On a compressed-air unit, each of two bowls hangs in a guard that locks by a 45° turn, and this part must block that turn until a thumb pulls it down. Measured from the body's underside, a front notch 16.8 mm wide goes 5.5 mm up and reaches 25 mm from the bowl's axis; the guard, 45 mm across and 1.2 mm thick, round a bowl 40.3 mm across, has two upright slots 2.5 mm wide with corners rounded by 1.2 mm, 14 mm between centres, from 0.35 to 27.65 mm down, and between them, from 1.5 mm above the underside to 24 mm below it, a 3.8 mm slot that narrows to 2.2 mm at a shoulder 16.5 mm down, where a spring stands (3.2 mm outside, 0.4 mm wire, 20.5 mm free, 0.64 N/mm). The part is fitted without tools, takes the twist of a hand on the bowl and works at 5 to 60 °C, and 200,000 are needed a year.

Pulled down it must free the bowl, and let go it must lock again. Moulded acetal gives stiff keys and springy legs in one piece.

The top, 16.2 mm wide, stands 3 mm up in the notch. A travel of 6.5 mm brings it 3.5 mm clear of the body; the keys meet the ends of the guard's slots there and at the top.

On each side a leg 0.8 mm thick has a 0.7 mm barb that snaps behind the guard's wall. Keys 1.6 mm thick above and below the leg take the twist, which would bend so thin a leg.

The spring is fitted 15.5 mm long, so it pushes up with 5 × 0.64 = 3.2 N. Its free length is seven times its mean diameter and it would buckle, so a tapered rod runs right through it and into the narrow end of the slot. A 1.2 mm ridge gives the thumb a hold, and raised arrows show the pull and the turn.

The part in FreeCAD (millimetres):

```python
"""Latch. Drawn in its place on the guard. Origin on the bowl's axis, 27 mm above the body's underside; the front is towards -Y."""

from math import radians, sqrt, tan

import FreeCAD as App
import Part
from FreeCAD import Vector

SLIT = 1
GUARD_D = 45
GUARD_T = 1.2
GUARD_Z = -101
LATCH_W = 16.2
LATCH_Y = 24.7
LATCH_TOP = -24
LATCH_Z = -47.5
LEG_TOP = -28
COIL_Y, COIL_TOP, COIL_Z, COIL_SEAT = 21.9, -28, -43.5, 2


def outline(corners):
    """A closed wire through corners (x, y, z)."""
    return Part.makePolygon([Vector(*c) for c in [*corners, corners[0]]])


def mirrored(half):
    """The corners of a shape that is symmetric about its v axis."""
    return [*half, *[(-u, v) for u, v in reversed(half) if u]]


def upright(points, low, high):
    """A prism through corners (x, y), from one height to another."""
    return Part.Face(outline([(u, v, low) for u, v in points])).extrude(Vector(0, 0, high - low))


def forward(points, y, depth):
    """A prism through corners (x, z), from y towards the front."""
    return Part.Face(outline([(u, y, v) for u, v in points])).extrude(Vector(0, -depth, 0))


def inset(points, distance):
    """The corners of an anticlockwise shape with its sides moved inwards."""
    corners, moved = [Vector(u, v, 0) for u, v in points], []
    for i, corner in enumerate(corners):
        a = (corner - corners[i - 1]).normalize()
        b = (corners[(i + 1) % len(corners)] - corner).normalize()
        p = corner + (b - a) * (distance / a.cross(b).z)
        moved.append((p.x, p.y))
    return moved


SIDES = (1, -1)
LATCH_BARB, LEG_LOW, LEG_HIGH = 0.7, -43, -36
LATCH_HOOK = -sqrt((GUARD_D / 2 - GUARD_T) ** 2 - (LATCH_W / 2 + LATCH_BARB) ** 2)

x, hook, root, face = LATCH_W / 2, LATCH_HOOK, 1.7 - LATCH_Y, -LATCH_Y
part = upright(mirrored([(x - 1.8, -LATCH_Y), (x, 1.3 - LATCH_Y), (x, -20)]), LATCH_Z - 1.5, LATCH_TOP)
part = part.common(forward(mirrored([(0, LATCH_Z - 1.5), (x, LATCH_Z), (x, LATCH_TOP)]), 0, GUARD_D))
part = part.cut(Part.makeCylinder((GUARD_D + 0.2) / 2, -GUARD_Z, Vector(0, 0, GUARD_Z)))

# on each side a barbed leg that springs, between two stiff keys that take the bowl's twist
relief = [(x - 2.4, hook), (x - 2.2, root), (x + 1, root), (x + 1, hook)]
leg = [(x - 0.8, root), (x, root), (x, hook), (x + LATCH_BARB, hook), (x + LATCH_BARB, hook + 0.25), (x - 0.1, hook + 0.75), (x - 0.7, hook + 0.4)]
key = [(x - 1.6, root), (x, root), (x, hook - 0.2), (x - 1.5, hook - 0.2)]
for i in SIDES:
    part = part.cut(upright([(i * u, v) for u, v in relief], LEG_LOW - SLIT, LEG_HIGH + SLIT))
    for section, low, high in ((leg, LEG_LOW, LEG_HIGH), (key, LATCH_Z, LEG_LOW - SLIT), (key, LEG_HIGH + SLIT, LEG_TOP)):
        part = part.fuse(upright([(i * u, v) for u, v in section], low, high))
part = part.removeSplitter()

# the spring's pocket and seat, and the rod that runs through its whole length
part = part.cut(Part.makeCone(1.95, 1.75, COIL_TOP - LATCH_Z + 2, Vector(0, -COIL_Y, LATCH_Z - 2)))
seat = upright(mirrored([(1.65, -COIL_Y - 1), (1.55, 1.4 - COIL_Y)]), COIL_TOP, COIL_TOP + COIL_SEAT)
part = part.fuse(seat).removeSplitter()
rod = Part.makeCone(0.9, 1.05, COIL_TOP - COIL_Z + 0.2, Vector(0, -COIL_Y, COIL_Z - 0.2))
tip = Part.makeCone(0.6, 0.9, 0.4, Vector(0, -COIL_Y, COIL_Z - 0.6))
part = part.fuse(rod.fuse(tip)).removeSplitter()

# thumb ridge with its dimple, and the arrows that show how the bowl comes off
ridge = mirrored([(0, -48.9), (x - 1.8, -47.7), (x - 1.8, -42.8), (0, -44.2)])
crest = inset(ridge, 1.2 * tan(radians(20)))
part = part.fuse(Part.makeLoft([outline([(u, face, v) for u, v in ridge]),
                                outline([(u, face - 1.2, v) for u, v in crest])], True, True))
part = part.cut(Part.makeCylinder(2.5 / 2, 0.2, Vector(0, face - 1.2, -46.8), Vector(0, 1, 0)))
down = mirrored([(0, -40.5), (1.4, -37), (0.4, -37), (0.4, -29.5)])
aside = [(1.8, -32.4), (3.4, -32.4), (3.4, -33), (5.6, -32), (3.4, -31), (3.4, -31.6), (1.8, -31.6)]
for arrow in (down, aside, [(-u, v) for u, v in aside]):
    part = part.fuse(forward(arrow, face, 0.3))

result = part.removeSplitter()
Part.show(result)
```
